This housing joins a robot's upper arm to its elbow drive and is needed 40 times a year. Measured from its front face, the drive module seats 17 mm deep with a flange of Ø97.8 and a Ø86 pilot behind it, held by twelve M3 on Ø91.5 and two Ø3 dowels; its motor is Ø74 and a flat harness 3.4 mm thick must pass beside it, while a Ø102 cap with a Ø94.6 sealing lip closes the rear at 116 mm. The upper arm's axis meets the drive axis squarely at 58 mm, and its Ø82 flange, 8 mm thick, seats 60 mm from the drive axis with eight M5 on Ø70 and a Ø4 dowel on the same circle, under a peak of 200 N m about the drive axis, indoors in dust.

The drive and the arm meet at right angles, so the part is a T: a Ø102 barrel with a Ø88 branch. At 40 a year a sand casting in A356 with a cored room suits it, and only the seats are milled.

The barrel's bore is Ø92, which leaves a 5 mm wall and 9 mm beside the motor for the harness. Behind the drive's flange, from 17 to 32 mm, the wall is 8 mm thick round the Ø86 pilot, because the M3 threads sit there. The rear is bored Ø95 for the cap's seal.

The arm's flange lies in a recess 10 mm deep. Tipping loads the worst M5 with about 4 × 200 / (8 × 0.07) = 1430 N, so the threads are 10 mm deep, twice the screw's diameter. A Ø56 opening inside the screw circle lets the harness into the arm and leaves 4.5 mm of metal beside each thread.

The model, in CadQuery:

```python
"""J3 housing."""

import cadquery as cq

PITCH = {3: 0.5, 5: 0.8}
LEAD_IN = 0.5
RECESS_DEPTH = 17
CASE_THREAD = 7.3

# J1 to J3: size 25 gear, RB5013 main bearing, 6805 motor bearings, 6703 on the wire tube, 4 mm2 cores
recess_d, case_d, bulkhead = 98, 86, 16
case_screws_count, case_screws_pcd, case_screws_d = 12, 91.5, 3
case_dowels_d, case_dowels_length, dowel_phase = 3, 8, 135

WALL = 5
NECK_END, NECK_RUN = 32, 8  # the thick front of a housing, which takes the gear case
REGISTER_STEP, REGISTER_DEPTH = 7, 6  # the seat of a cap's lip
FLANGE_SINK = 10
FLANGE_THREAD = 10
LINK_DOWEL_D, LINK_DOWEL_LENGTH = 4, 10  # clocks a link's flange

d, length, at, branch, reach, opening = 102, 116, 58, 88, 70, 56
screws_count, screws_pcd, screws_d, screws_phase = 8, 70, 5, 22.5
BRANCH_RIM = 3

bore = d - 2 * WALL
register_d = d - REGISTER_STEP
flange_d = branch - 2 * BRANCH_RIM


def spun(*points):
    """The solid turned about Z, through (diameter, z)."""
    return cq.Workplane("XZ").polyline([(d / 2, z) for d, z in points]).close().revolve(360, (0, 0), (0, 1))


def drilled_hole(d, depth):
    """Holes start at z = 0 and run up."""
    return spun((0, 0), (d, 0), (d, depth), (0, depth + 0.3 * d)).val()


def tapped_hole(d, depth):
    """A blind thread, drilled three pitches deeper."""
    core, end = d - PITCH[d], depth + 3 * PITCH[d]
    return spun((0, 0), (d, 0), (d, depth), (core, depth), (core, end), (0, end + 0.3 * core)).val()


def placed(tool, places):
    return places.eachpoint(lambda loc: tool.moved(loc), True)


body = (
    cq.Workplane("XY").circle(d / 2).extrude(length)
    .union(cq.Workplane("YZ", origin=(0, 0, at)).circle(branch / 2).extrude(reach))
)

# The recess and pilot that take a joint module, the cored barrel and the cap's register
barrel = spun(
    (0, 0),
    (recess_d + 2 * LEAD_IN, 0),
    (recess_d, LEAD_IN),
    (recess_d, RECESS_DEPTH),
    (case_d + 2 * LEAD_IN, RECESS_DEPTH),
    (case_d, RECESS_DEPTH + LEAD_IN),
    (case_d, NECK_END),
    (bore, NECK_END + NECK_RUN),
    (bore, length - REGISTER_DEPTH),
    (register_d, length - REGISTER_DEPTH),
    (register_d, length - LEAD_IN),
    (register_d + 2 * LEAD_IN, length),
    (0, length),
)

# The cored room in the branch, clear of the neck
floor, side = reach - bulkhead - FLANGE_SINK, min(branch - 14, bore - 4)
room_z = NECK_END + NECK_RUN + 1
branch_room = (
    cq.Workplane("YZ", origin=(0, 0, at)).circle(side / 2).extrude(floor)
    .faces(">X").edges().fillet(4)
    .intersect(
        cq.Workplane("XY", origin=(0, 0, room_z))
        .box(reach, 2 * d, length - room_z, centered=(False, True, False))
    )
)

# The opening and the flange's seat
flange_bore = (
    cq.Workplane("XZ", origin=(0, 0, at))
    .polyline([
        (0, 0),
        (0, opening / 2),
        (reach - FLANGE_SINK, opening / 2),
        (reach - FLANGE_SINK, flange_d / 2),
        (reach - LEAD_IN, flange_d / 2),
        (reach, flange_d / 2 + LEAD_IN),
        (reach, 0),
    ])
    .close()
    .revolve(360, (0, 0), (1, 0))
)

body = body.cut(barrel).cut(branch_room).cut(flange_bore)

# The screw circle and dowel holes that take a joint module
front = cq.Workplane("XY", origin=(0, 0, RECESS_DEPTH))
body = body.cut(placed(
    tapped_hole(case_screws_d, CASE_THREAD),
    front.polarArray(case_screws_pcd / 2, 0, 360, case_screws_count),
))
body = body.cut(placed(
    drilled_hole(case_dowels_d, case_dowels_length / 2 + 1),
    front.polarArray(case_screws_pcd / 2, dowel_phase, 360, 2),
))

# The link's screws, and its dowel between two of them
flange = cq.Workplane(cq.Plane(origin=(reach - FLANGE_SINK, 0, at), xDir=(0, 1, 0), normal=(-1, 0, 0)))
body = body.cut(placed(
    tapped_hole(screws_d, FLANGE_THREAD),
    flange.polarArray(screws_pcd / 2, screws_phase, 360, screws_count),
))
body = body.cut(placed(
    drilled_hole(LINK_DOWEL_D, LINK_DOWEL_LENGTH / 2 + 1),
    flange.pushPoints([(-screws_pcd / 2, 0)]),
))

result = body
```
